The toothed ring that turns a rolling door's shaft. It is joined to a separate steel hub, which carries the key.

- Chain: no. 41 roller chain, 12.7 mm pitch, rollers 7.75 mm, 6.35 mm between the inner plates, link plates 9.4 mm high.
- The driving sprocket has 14 teeth and turns at 80 rpm. The door shaft must turn at 28 to 38 rpm, the nearer the middle the better.
- The door shaft's axis is 79 mm from the wall; chain and teeth must clear it by 5 mm.
- Hub: 54 mm outside, with a centring spigot 48 mm across and 5 mm long.
- Chain pull up to 2.0 kN, or 140 N m.
- The chain may run slightly out of line, as it is fitted on a ladder.
- 3,000 a year, indoors.

With 34 teeth the shaft turns at 80 × 14 / 34 = 33 rpm. The pitch radius is 68.8 mm, and the chain's plates reach 4.7 mm further, which leaves 5.5 mm to the wall. Two more teeth would leave about 1.4 mm.

The ring is laser cut from 5 mm S355 plate, which welds well, and goes between the chain's plates with 1.35 mm to spare. Turning ring and hub from one solid blank would make swarf of most of it.

A 48.2 mm hole centres the ring on the spigot, and a weld round the hub carries the torque: 140 N m at 27 mm radius is 5.2 kN, spread over 170 mm of seam.

On the lathe, the last 4 mm of each tooth is tapered by 1.25 mm a side, which leads a misaligned chain on. Zinc plating follows the welding.

CAD program (CadQuery, mm):

```python
"""Door sprocket."""

from math import cos, degrees, pi, radians, sin, tan
import cadquery as cq

PITCH = 12.7
ROLLER_D = 7.75
TOOTH_41 = 5
TAPER_H, TAPER = 4, 0.25  # each side of a tooth falls away toward the tip, by this share of its width, and leads the chain on
DOOR_Z = 34
DOOR_HUB = (54, 23)
SPIGOT_STEP = 3  # a welded plate sits on a spigot this much smaller in radius than its hub


def polar(radius, angle, centre=(0, 0)):
    return centre[0] + radius * cos(radians(angle)), centre[1] + radius * sin(radians(angle))


def pitch_radius(teeth):
    return PITCH / 2 / sin(pi / teeth)


def tip_radius(teeth):
    return PITCH * (0.6 + 1 / tan(pi / teeth)) / 2


def toothed(teeth):
    """ISO 606 sprocket outline, with a roller seat on +x."""
    radius, seat, step = pitch_radius(teeth), ROLLER_D / 2 + 0.05, 360 / teeth
    tip = tip_radius(teeth)
    seating, land = 60 - 45 / teeth, degrees(0.9 / tip)
    outline = cq.Workplane("XY").moveTo(*polar(-seat, seating, (radius, 0)))
    for angle in [k * step for k in range(teeth)]:
        centre, following = polar(radius, angle), polar(radius, angle + step)
        outline = (
            outline.threePointArc(polar(-seat, angle, centre), polar(-seat, angle - seating, centre))
            .lineTo(*polar(tip, angle + step / 2 - land))
            .lineTo(*polar(tip, angle + step / 2 + land))
            .lineTo(*polar(-seat, angle + step + seating, following))
        )
    return outline.close()


def taper(teeth, width):
    """Two corners (r, fall) of the slope on a tooth's side: where it starts, and 1 beyond the tip."""
    return (tip_radius(teeth) - TAPER_H, 0), (tip_radius(teeth) + 1, TAPER * width * (TAPER_H + 1) / TAPER_H)


def toothed_disc(teeth, width):
    (start, _), (end, fall) = taper(teeth, width)
    slope = (
        cq.Workplane("XZ")
        .polyline([(start, width / 2), (end, width / 2 - fall), (end, width / 2)])
        .close()
        .revolve(360, (0, 0, 0), (0, 1, 0))
    )
    return toothed(teeth).extrude(width / 2, both=True).cut(slope).cut(slope.mirror("XY"))


disc = toothed_disc(DOOR_Z, TOOTH_41)
hub = DOOR_HUB

result = disc.faces(">Z").workplane(origin=(0, 0, 0)).hole(2 * (hub[0] / 2 - SPIGOT_STEP + 0.1))
```
